- Part of an omnidirectional wheel. One plate on each side of the hub holds one end of all 18 rollers; the same plate, turned over, must serve both sides.
- Datum: wheel axis and mid-plane.
- Hub: a flange 56 mm across with faces 3 mm either side of the mid-plane, a 32 mm neck, and six M5 bolts on a 42 mm circle.
- Rollers: 20° apart, axes 91 mm from the wheel axis and leaning 45° to it, right hand. Each turns on a spacer whose ends lie 24.5 mm from the roller's middle, clamped by an M4 bolt.
- Room: inside the 203 mm running circle, and within 28 mm of the mid-plane.
- Load: 260 N on one roller, and 17 N m peak drive torque, which pushes 237 N along a roller's axis.
- Indoor floors, dust, scuffs; it stays visible.
- 480 a year.

The hub holds the plate 3 mm from the mid-plane, yet the roller ends need support much further out. Flat plates would call for a hub flange almost 49 mm thick. A dish gets there in one piece: flat to a radius of 52 mm, then a cone to a rim 24.3 mm out. The cone also stiffens it against side force.

It is 2 mm stainless 304, laser cut and pressed, and needs no coating that rollers or kerbs could scuff.

Eighteen teeth grow from the rim, and each ends in a tab bent to 45°, square to its roller's axis, so the bolt clamps flat. Two tabs share the 237 N thrust. Each bends about 10 mm from its hole: 118 N × 10 mm on a section 12.4 × 2 mm gives about 140 MPa, below the yield of 304. The wheel load on the same roller brings the tooth closer to yield, so the two together need a test.

Eight 12 mm holes in the dish save weight.

The part in FreeCAD (millimetres):

```python
"""Right hand plate."""

import FreeCAD as App
import Part
from FreeCAD import Vector
from math import cos, radians, sin, sqrt, tan

WHEEL_D = 203
ROLLERS = 18
ROLLER_AT = 91  # from the axle to a roller's axis
ROLLER_ANGLE = 45
PLATE_T = 2
TAB_AT = 24.5  # from a roller's middle to each tab
TAB_R = 3
RIM_AT = 24.3  # from the wheel's mid-plane to the rim's inner face
DISH_R, CONE_R, RIM_R = 52, 77, 82
DISH_BEND = 5
TOOTH = [(79, -13, 0), (97.5, 4, 2.5), (97.3, 18, 2.5), (94, 22.8, 2.5), (88, 22.8, 2.5), (85, 19, 2.5), (85, 7.5, 1.2), (81.7, 7.5, 1.2), (81.4, 9, 0), (79, 9, 0)]  # along the radius, across it, rounding
LIGHT_D, LIGHT_PCD, LIGHT_HOLES = 12, 80, 8
HUB_D = 32
HUB_T = 6
HUB_PCD = 42
HUB_BOLTS = 6
CLEAR = {2: 2.4, 2.5: 2.9, 3: 3.4, 4: 4.5, 5: 5.5, 6: 6.6, 8: 9}
X, Z = Vector(1, 0, 0), Vector(0, 0, 1)
XY = App.Placement()
XZ = App.Placement(Vector(0, 0, 0), App.Rotation(X, 90))


def on(height, points):
    return [Vector(x, y, height) for x, y in points]


def circle_of(d, count, start=0):
    return [(d / 2 * cos(radians(start + k * 360 / count)), d / 2 * sin(radians(start + k * 360 / count))) for k in range(count)]


def pierce(shape, points, d, thickness, normal=Z):
    """A hole through sheet."""
    return shape.cut([Part.makeCylinder(d / 2, thickness + 1, point + normal * 0.5, normal * -1) for point in points])


def outline(points, plane=XY):
    """A polygon; a third number rounds that corner."""
    corners = [Vector(p[0], p[1], 0) for p in points]
    bends = []
    for i, corner in enumerate(corners):
        radius = points[i][2] if len(points[i]) > 2 else 0
        if radius:
            back = (corners[i - 1] - corner).normalize()
            ahead = (corners[(i + 1) % len(corners)] - corner).normalize()
            half = back.getAngle(ahead) / 2
            start = corner + back * (radius / tan(half))
            middle = corner + (back + ahead).normalize() * (radius / sin(half) - radius)
            end = corner + ahead * (radius / tan(half))
            bends.append((start, middle, end))
        else:
            bends.append((corner,))
    edges = []
    for bend, following in zip(bends, bends[1:] + bends[:1]):
        if len(bend) == 3:
            edges.append(Part.Arc(*bend).toShape())
        edges.append(Part.LineSegment(bend[-1], following[0]).toShape())
    face = Part.Face(Part.Wire(edges))
    face.Placement = plane
    return face


def folded(path, thickness, radius, plane=XY):
    """The edge of a folded sheet that lies to the left of path; radius is the inner one."""
    path = [Vector(p[0], p[1], 0) for p in path]
    ways = [(b - a).normalize() for a, b in zip(path, path[1:])]
    near, far = [], []
    for point, before, after in zip(path, [ways[0], *ways], [*ways, ways[-1]]):
        turn = before.cross(after).z
        mitre = point + Z.cross(before + after) * (thickness / (1 + before.dot(after)))
        radii = (0, 0) if abs(turn) < 1e-9 else (radius + thickness, radius) if turn > 0 else (radius, radius + thickness)
        near.append((point.x, point.y, radii[0]))
        far.append((mitre.x, mitre.y, radii[1]))
    return outline(near + far[::-1], plane)


def across(x):
    """A plane for side views (y, z)."""
    return App.Placement(X * x, App.Rotation(Vector(1, 1, 1), 120))


ROLLER_WAY = {hand: Vector(0, hand * sin(radians(ROLLER_ANGLE)), cos(radians(ROLLER_ANGLE))) for hand in (1, -1)}
DISH = [(HUB_T / 2, DISH_R), (RIM_AT, CONE_R)]
TAB_CORNER = TAB_AT * sqrt(2) - RIM_AT


def tab_place(hand):
    """On the outer face of the first tab, at the roller's axis."""
    return X * ROLLER_AT + ROLLER_WAY[hand] * (TAB_AT + PLATE_T)


def dish_section(start, end):
    return folded([(start, HUB_T / 2), *[(r, z) for z, r in DISH], (end, RIM_AT)], PLATE_T, DISH_BEND, XZ)


def tooth_section(hand, x, back=-16, reach=16):
    return folded([(hand * u, z) for u, z in [(back, RIM_AT), (TAB_CORNER, RIM_AT), (TAB_CORNER + reach, RIM_AT - reach)]][::hand], PLATE_T, TAB_R, across(x))


hand = 1

tooth = tooth_section(hand, RIM_R - 2).extrude(X * (WHEEL_D / 2 - RIM_R + 2))
tooth = tooth.common(outline([(r, hand * u, rounding) for r, u, rounding in TOOTH]).extrude(Z * (2 * RIM_AT)))
tooth = pierce(tooth, [tab_place(hand)], 4.1, PLATE_T, ROLLER_WAY[hand])

plate = dish_section(HUB_D / 2 + 0.1, RIM_R).revolve(Vector(0, 0, 0), Z, 360)
plate = plate.multiFuse([tooth.rotated(Vector(0, 0, 0), Z, k * 360 / ROLLERS) for k in range(ROLLERS)]).removeSplitter()
face = HUB_T / 2 + PLATE_T
plate = pierce(plate, on(face, circle_of(HUB_PCD, HUB_BOLTS)), CLEAR[5], PLATE_T)
plate = pierce(plate, on(face, circle_of(LIGHT_PCD, LIGHT_HOLES, 22.5)), LIGHT_D, PLATE_T)

result = plate
Part.show(result)
```
